Where an M6 bolt clamps a plate down onto a steel tube 25.4 mm high with 2 mm walls, this part keeps the tube from being crushed. The bolt comes from above through a 6.6 mm hole in the upper wall and ends in a nut, 10 mm across flats, under the lower wall, which may be drilled to let the part in from below; the clamp force is 6 kN. A cargo trike has six such places, all in road spray, so 300 are needed a year.

The clamp force should go from the nut straight to the upper wall. The sleeve therefore slips in through the lower wall and stands on the inside of the upper one. It is 23.9 mm long: 23.4 mm to the tube's lower face, and 0.5 mm more, so that the nut always meets the sleeve first.

The outside is 9.525 mm, just under the nut's 10 mm, so the nut covers nearly the whole ring. A 1.5 mm wall leaves a bore of 6.5 mm for the bolt. The ring's area is 37.8 mm², and 6 kN gives 159 MPa, within what mild steel S235 takes.

Stock tube has both diameters already, so each piece is one saw cut. Zinc plating protects it in the spray.

The part in OpenSCAD (millimetres):

```openscad
// Sill sleeve.

$fn = 96;

CRUSH_D = 9.525;
CRUSH_WALL = 1.5;
SLEEVE_PROUD = 0.5;
TUBE_W = 25.4;
TUBE_WALL = 2;

eps = 0.01;

module ring(bore, outside, height) {
    difference() {
        cylinder(d = outside, h = height);
        translate([0, 0, -eps])
            cylinder(d = bore, h = height + 2 * eps);
    }
}

inside = TUBE_W - TUBE_WALL;

ring(CRUSH_D - 2 * CRUSH_WALL, CRUSH_D, inside + SLEEVE_PROUD);
```
